Two swing arms of a terrain robot pivot on one frame post, and this part carries one end of both pivots. Take as datum the middle of a horizontal stub tube, 50 mm wide and 80 high, closed by one such part at each end, the inner one flat against the post; the two pivot axes run parallel to it, 75 mm in front and 75 mm behind, at the same height. Each pivot is a 30 mm pin, 140 long, which an M16 bolt clamps between the pair with 50 kN; before tightening, the gap is 0.3 mm wider than the pin. A wheel striking a kerb loads one eye with 5.1 kN vertically. It works outdoors in mud, and 20 are needed a year.

Both eyes must stay in line with their partners and carry 5.1 kN at 50 mm from the stub's side. A flat plate does this, laser cut from 5 mm S355. It is 96 mm high at the stub, so the stress is 5.1 kN x 50 mm / 7680 mm³ = 33 MPa, and it tapers to 48 mm at the noses, where little bending is left.

The plate stands 8 mm above and below the stub, which leaves a ledge for the weld. Closing the 0.3 mm gap bends it with only about 1.3 kN of the bolt's 50.

The eyes are 16.2 mm for the M16 bolts, and are drilled and reamed in line after welding, since weld heat would pull finished holes apart. Metal reaches 32 mm past each eye's centre, so the pin's whole end face is supported. An 8 mm hole, 33 mm below the middle and level with the floor of the 3 mm tube, vents the closed stub, and in the outer plate it also drains it. With the hole in the middle, water that splashes in would stand up to 33 mm deep on that floor and rust the tube from within. The outline is symmetrical, so one piece fits all four places, always with its hole down.

The model, in build123d:

```python
"""Twin pivot cheek, about its own middle, which lies 72.5 mm from the stub's middle along the pivots; x runs forward, y up."""

from build123d import *

AXLE_PITCH = 750
MID_POST_Y = AXLE_PITCH / 2
PIVOT = (300, -55)
CHEEK_T = 5
CHEEK_REACH = MID_POST_Y - PIVOT[0]
STUB_H = 80
STUB_WALL = 3
PIN_BORE = 16.2
ways = (1, -1)

half, nose = STUB_H / 2 + 8, CHEEK_REACH + 32
ends = [[(35, -half), (nose, -24), (nose, 24), (35, half)] if way in ways else [(33, -half), (33, half)] for way in (1, -1)]
with BuildPart() as piece:
    with BuildSketch() as outline:
        Polygon(*ends[0], *[(-x, -y) for x, y in ends[1]], align=None)
        fillet(outline.vertices(), 12)
        with Locations(*[(way * CHEEK_REACH, 0) for way in ways]):
            Circle(PIN_BORE / 2, mode=Mode.SUBTRACT)
        with Locations((0, 4 + STUB_WALL - STUB_H / 2)):
            Circle(4, mode=Mode.SUBTRACT)  # vents and drains the stub, level with its floor
    extrude(amount=CHEEK_T / 2, both=True)

result = piece.part
```
